A racing quadcopter's battery is strapped against the underside of this plate, and its electronics stand on top. Any screw head that stands out could dent a lithium cell, so the battery face must be smooth.

From the plate's centre, y forward:
- four columns at (±15, ±28), each fixed by an M4 countersunk screw from the battery side, head 8 mm across and 2.3 mm high
- four M3 countersunk screws on a 20 x 20 mm pattern for the circuit boards
- one M3 countersunk screw at (0, 24.3), holding the front rotor arm, which lies on the upper face
- a 12 mm strap round the plate's middle, pulling 35 N
- two motors on that arm, pulling up 20 N each, 37 mm ahead of the front columns

M3 heads are 6 mm across and 1.7 mm high. Low mass and low cost both count, and carbon-fibre sheet is ruled out. Volume: 500 a year.

Flush heads set the thickness. A 2.3 mm high M4 head lies level in an 8.6 mm countersink, which takes 2.2 mm of depth. In 3.2 mm phenolic laminate that leaves 1.0 mm of straight bore for the screw to bear on. The five M3 sinks are 6.4 mm across, also flush. All nine are cut from the battery face, so the router needs one setting.

The waist is 32.5 mm wide, and round ears of 5.5 mm radius surround the columns. Two centre slots, 14.6 x 7.3 mm, save about 0.9 g.

The arm's moment at the columns is 40 x 37 = 1,480 N mm. At the board screws, even if their countersinks are counted as through holes, 12.4 mm of width remains. If the plate took the whole moment there, the stress would be 1,480 / (12.4 x 3.2² / 6) = 70 MPa, against about 100 MPa for the sheet.

The strap lies between the two rows of board screws.

CAD program (CadQuery, mm):

```python
"""Bottom plate. Drawn with its battery side up, as it is routed.

y runs forward, so FRONT_COLUMNS names the rear pair, and REAR_COLUMNS the front pair, beside the arm's screw.
"""

import math

import cadquery as cq

COLUMN_X, COLUMN_Y = 15, 28
KEEPER_Y = 24.3                             # centre screw, which keeps the front arm on the plate
BOTTOM_T = 3.2                              # 1/8 inch sheet: the heads lie flush above the battery and leave 1 mm of bore
M3_CLEAR, M4_CLEAR = 3.2, 4.2               # close holes: in a crash the shanks bear on them
M3_SINK = 6.4
M4_FLUSH = 8.6                              # in the bottom plate, so that no head dents the battery
BOTTOM_W, BOTTOM_EAR_R = 32.5, 5.5
FLANK_R = 18
BAY_Y, BAY_R = 28.2, 10                     # hollow between two ears
LAND_R, LAND_BLEND = 4.5, 3                 # land round the centre screw
SLOT_Y, SLOT_L, SLOT_W, SLOT_R = 11, 14.6, 7.3, 2.5
STACK_PITCH = 20                            # 20 x 20 flight stack on countersunk M3 screws
PLATE_CHAMFER = 0.4
SIDES = (-1, 1)
FRONT_COLUMNS = [(s * COLUMN_X, -COLUMN_Y) for s in SIDES]
REAR_COLUMNS = [(s * COLUMN_X, COLUMN_Y) for s in SIDES]
KEEPER = (0, KEEPER_Y)
STACK_HOLES = [(a * STACK_PITCH / 2, b * STACK_PITCH / 2) for a in SIDES for b in SIDES]


def touch_point(centre, radius, blend_centre, blend_r):
    """Where a blend arc touches the circle it runs into."""
    t = radius / (radius + blend_r)
    return tuple(c + t * (b - c) for c, b in zip(centre, blend_centre))


def plate_end(outline, width, ear_r, end):
    """Half a plate: its waist, two ears, and between them the bay with the centre screw's land."""
    column = (COLUMN_X, COLUMN_Y)

    # centres of the blend arcs
    flank_x = width / 2 + FLANK_R
    flank_y = COLUMN_Y - math.sqrt((ear_r + FLANK_R) ** 2 - (flank_x - COLUMN_X) ** 2)
    bay_y = BAY_Y + BAY_R
    bay_x = COLUMN_X - math.sqrt((ear_r + BAY_R) ** 2 - (bay_y - COLUMN_Y) ** 2)
    land_y = BAY_Y + LAND_BLEND
    land_x = math.sqrt((LAND_R + LAND_BLEND) ** 2 - (land_y - KEEPER_Y) ** 2)

    ear_out = touch_point(column, ear_r, (flank_x, flank_y), FLANK_R)
    ear_in = touch_point(column, ear_r, (bay_x, bay_y), BAY_R)
    land = touch_point(KEEPER, LAND_R, (land_x, land_y), LAND_BLEND)

    def at(x, y):
        return (end * x, end * y)

    return (
        outline
        .lineTo(*at(width / 2, flank_y))
        .tangentArcPoint(at(*ear_out), relative=False)
        .tangentArcPoint(at(*ear_in), relative=False)
        .tangentArcPoint(at(bay_x, BAY_Y), relative=False)
        .lineTo(*at(land_x, BAY_Y))
        .tangentArcPoint(at(*land), relative=False)
        .tangentArcPoint(at(-land[0], land[1]), relative=False)
        .tangentArcPoint(at(-land_x, BAY_Y), relative=False)
        .lineTo(*at(-bay_x, BAY_Y))
        .tangentArcPoint(at(-ear_in[0], ear_in[1]), relative=False)
        .tangentArcPoint(at(-ear_out[0], ear_out[1]), relative=False)
        .tangentArcPoint(at(-width / 2, flank_y), relative=False)
        .lineTo(*at(-width / 2, 0))
    )


def bottom_outline():
    outline = cq.Workplane("XY").moveTo(BOTTOM_W / 2, 0)
    for end in (1, -1):
        outline = plate_end(outline, BOTTOM_W, BOTTOM_EAR_R, end)
    return outline.close()


def bottom_slots():
    return (
        cq.Workplane("XY")
        .pushPoints([(0, s * SLOT_Y) for s in SIDES])
        .rect(SLOT_W, SLOT_L)
        .extrude(BOTTOM_T)
        .edges("|Z")
        .fillet(SLOT_R)
    )


plate = (
    bottom_outline()
    .extrude(BOTTOM_T)
    .cut(bottom_slots())
    .faces(">Z")
    .edges()
    .chamfer(PLATE_CHAMFER)
)

result = (
    plate
    .copyWorkplane(cq.Workplane("XY", origin=(0, 0, BOTTOM_T)))
    .pushPoints(FRONT_COLUMNS + REAR_COLUMNS)
    .cskHole(M4_CLEAR, M4_FLUSH, 90)
    .pushPoints(STACK_HOLES + [KEEPER])
    .cskHole(M3_CLEAR, M3_SINK, 90)
)
```
